A mower's stereo camera looks out through this pane in the front of its cast aluminium head. The pane lies in a recess 76 x 16 mm with 7.9 mm corner radii, 2 mm deep, around a clear opening 4 mm smaller each way. From the middle of the recess, four lens openings of 9 mm sit at 9 and 27 mm to either side, close behind. The front should finish flush, so that wet grass does not gather on an edge, and the lenses should not catch the eye from outside. The head may warm 40 K above the temperature at which it was put together, and must stand hosing to IPX5. Plan for 500 a year.

For the cameras the pane must be flat and clear, and from outside it should look dark. Smoked acrylic sheet does both, at the loss of some light, which a camera test must confirm. Cut by laser from 2 mm sheet, it keeps the sheet's own optical faces, and 500 a year needs no mould. The 2 mm also brings it flush.

I leave 0.25 mm all round, which makes the pane 75.5 x 15.5 mm with 7.65 mm corners. Acrylic grows about 47 millionths per kelvin more than aluminium, so 40 K over 75.5 mm takes up 0.14 mm of the 0.5 mm in the length.

That leaves 1.75 mm of overlap on the ledge for a continuous line of adhesive, which holds the pane and keeps the water out. There are no screw holes to crack from or leak. The outermost lens edge is 31.5 mm from the middle, well inside the 36 mm of the opening.

CAD program (CadQuery, mm):

```python
"""Stereo window."""

import cadquery as cq

PANE_T = 2
STEREO_WINDOW = (17, -15, 76, 16, 7.9)

window = STEREO_WINDOW
length, width, r = window[2:]
by = 0.25

pane = (
    cq.Workplane("XY")
    .box(length - 2 * by, width - 2 * by, PANE_T, centered=(True, True, False))
    .edges("|Z")
    .fillet(r - by)
)

result = pane
```
